Two cross-frames carry the four frame servos of a small indoor drone, one frame in front and one behind; we need ten a year. Datum: the craft's middle, x along the span, y aft, z from the servos' output axes.

- Servos: axes along y at x = ±31.5. Cases are 8.2 mm wide, from z = 4.1 to −13.9, and slide in sideways from outside. Tab holes, 1.6 mm, at z = 5.9 and −15.7. The tabs' inner faces lie at y = −22.5 and +22.5.
- Circuit board: top at z = −8.5, 0.6 mm thick, on a keel with matching holes. At y = −17.1 and +23.9 it has 1.8 mm holes at x = ±14.2 and 2.2 mm locating holes, 2.1 mm deep in all, at x = ±11.
- A USB socket passes under the rear frame, 7.4 mm wide, top at z = −4.6.
- Floor: z = −22.5. The craft stands on these frames.

A stalled servo twists its tabs with 0.034 N m.

Ten light, open frames a year suit PA12 powder printing, with the truss in the plane of the layers.

With 4 mm thick tab seats, the front servos bear on one face and the rear ones on the other. The board's posts then sit 3.4 mm aft of the mid-plane in both places, so one pattern serves front and rear.

The stalled servo loads its tabs with 0.034 / 0.0216 = 1.6 N each, sideways. The struts are 2.8 × 2.4 mm. The upper one reaches its tab nearly level; the lower one has to turn upward, where 1.6 × 6.3 = 10 N mm bends it with about 4 MPa. There is no bar outboard of the case, so the servo can slide in. The lower seats run down to z = −22.5 as feet.

The middle bar rises to pass about 1.7 mm above the USB socket. Each post has a 1.9 mm peg, 1.7 mm long, that lines up board and keel. All screws are 1.4 mm tapping screws in 1.1 mm pilot holes, so there are no inserts to fit.

The model, in CadQuery:

```python
"""Bulkhead. Truss that holds the two front or the two rear servos by their tabs. x and z as in the brief;
y = 0 is the frame's own mid-plane, which lies at y = -20.5 in front and +20.5 behind."""

import math

import cadquery as cq

SHOULDER_X = 31.5
SHOULDER_Z = 22.5  # height of the servos' axes above the floor
SERVO_WIDTH = 8.2
SERVO_LENGTH = 18
SERVO_NEAR = -SERVO_WIDTH / 2
SERVO_FAR = SERVO_NEAR + SERVO_LENGTH
TAB_REACH = 1.8
TAB_HOLES = (SERVO_NEAR - TAB_REACH, SERVO_FAR + TAB_REACH)
SEAT_PLAY = 0.2
PILOT_D = 1.1
BOSS_D = 3.6
LEAD_IN = 0.3
ARCH_THICK, STRUT_THICK, BAR_THICK, SEAT_THICK = 2.2, 2.8, 3.6, 4
KNEE, FORK, SHIN, CROWN = (17.5, -3.5), (19.5, 3.5), (21.6, -9.4), -1.4
ARCH_DEEP, STRUT_DEEP, BAR_DEEP, STRUT_EDGE = 1.9, 2.4, 2.8, 0.6
BAR = ((0, CROWN), (4, CROWN), (7.5, KNEE[1]), KNEE)  # it rises over the USB socket
ARCH = ((4.2, CROWN), (6, 4.5), FORK)
HAUNCH = ((9.5, KNEE[1]), (16.8, -5.6), SHIN)
STRUT, ANKLE = (FORK, (26, 6.3)), (25, -17.1)
BOARD_W = -8.5
POST_X = 14.2
POST_AFT = 3.4
PEG_X = 11
PEG_D = 1.9
PEG_LENGTH = 1.7


def strip(points, deep, radius=3):
    """Outline of a bar along a polyline of the XZ plane with rounded bends, flat at its start and round at its end."""
    corners = [cq.Vector(*point) for point in points]
    headings = [(b - a).normalized() for a, b in zip(corners, corners[1:])]
    stations = [(corners[0], headings[0])]
    for corner, before, after in zip(corners[1:], headings, headings[1:]):
        setback = radius * math.tan(before.getAngle(after) / 2)
        stations += [(corner - before * setback, before), (corner + after * setback, after)]
    stations.append((corners[-1], headings[-1]))

    sides = [(point, cq.Vector(-heading.y, heading.x) * (deep / 2)) for point, heading in stations]
    rim = [point + across for point, across in sides] + [point - across for point, across in reversed(sides)]
    outline = cq.Workplane("XZ").moveTo(rim[0].x, rim[0].y)
    for i, point in enumerate(rim[1:], 1):
        # straight runs and arcs take turns
        if i % 2:
            outline = outline.lineTo(point.x, point.y)
        else:
            outline = outline.tangentArcPoint((point.x, point.y), relative=False)
    return outline.close()


def truss(thick, *runs):
    """Bars of one thickness with rounded edges, each along a polyline of the XZ plane and to its own depth, on both sides."""
    bars = cq.Workplane("XZ")
    for points, deep in runs:
        bars = bars.union(strip(points, deep).extrude(thick / 2, both=True))
    return bars.mirror("YZ", union=True).faces("|Y").edges().fillet(STRUT_EDGE)


upper, lower = [(SHOULDER_X, -x) for x in TAB_HOLES]
heel, post_top = (SHOULDER_X, ANKLE[1] + 0.3), KNEE[1] - 0.3

bulkhead = (
    truss(ARCH_THICK, (ARCH, ARCH_DEEP))
    .union(truss(STRUT_THICK, ((*STRUT, upper), STRUT_DEEP), ((KNEE, SHIN, ANKLE, heel), STRUT_DEEP)))
    .union(truss(BAR_THICK, (BAR, BAR_DEEP), ((SHIN, KNEE, FORK), BAR_DEEP), (HAUNCH, BAR_DEEP)))
)

for side in (1, -1):
    # seats for the servo's tabs; the lower one is also a foot
    boss = (
        cq.Workplane("XZ")
        .moveTo(side * upper[0], upper[1])
        .circle(BOSS_D / 2)
        .extrude(SEAT_THICK / 2, both=True)
    )
    foot = (
        cq.Workplane("XZ", origin=(side * lower[0], 0, (lower[1] + BOSS_D / 2 - SHOULDER_Z) / 2))
        .box(BOSS_D + 0.6, lower[1] + BOSS_D / 2 + SHOULDER_Z, SEAT_THICK)
        .edges("|Y")
        .fillet(1.2)
    )
    servo = (
        cq.Workplane("XZ")
        .moveTo(side * SHOULDER_X, -SERVO_NEAR - SERVO_LENGTH / 2)
        .rect(SERVO_WIDTH + 2 * SEAT_PLAY, SERVO_LENGTH + 2 * SEAT_PLAY)
        .extrude(SEAT_THICK, both=True)
    )
    pilots = (
        cq.Workplane("XZ")
        .pushPoints([(side * x, z) for x, z in (upper, lower)])
        .circle(PILOT_D / 2)
        .extrude(SEAT_THICK, both=True)
    )
    bulkhead = bulkhead.union(boss).union(foot).cut(servo).cut(pilots)

    # post that the carrier board is screwed to, and its peg
    post = (
        cq.Workplane("XY", origin=(0, 0, BOARD_W))
        .moveTo(side * POST_X, POST_AFT)
        .circle(BOSS_D / 2)
        .extrude(post_top - BOARD_W)
        .moveTo(side * (POST_X + PEG_X) / 2, POST_AFT)
        .slot2D(POST_X - PEG_X + PEG_D + 0.9, PEG_D + 0.9)
        .extrude(post_top - BOARD_W)
        .moveTo(side * POST_X, POST_AFT)
        .circle(PILOT_D / 2)
        .cutBlind(post_top - BOARD_W)
    )
    web = (
        cq.Workplane("YZ", origin=(side * POST_X, 0, 0))
        .polyline([(0, KNEE[1] - 1), (POST_AFT - 1, BOARD_W + 1), (POST_AFT - 1, post_top), (0, KNEE[1] + 1)])
        .close()
        .extrude(1.2, both=True)
    )
    peg = (
        cq.Workplane("XY", origin=(side * PEG_X, POST_AFT, BOARD_W))
        .circle(PEG_D / 2)
        .extrude(-PEG_LENGTH)
        .edges("<Z")
        .chamfer(LEAD_IN)
    )
    bulkhead = bulkhead.union(post).union(web).union(peg)

result = bulkhead
```
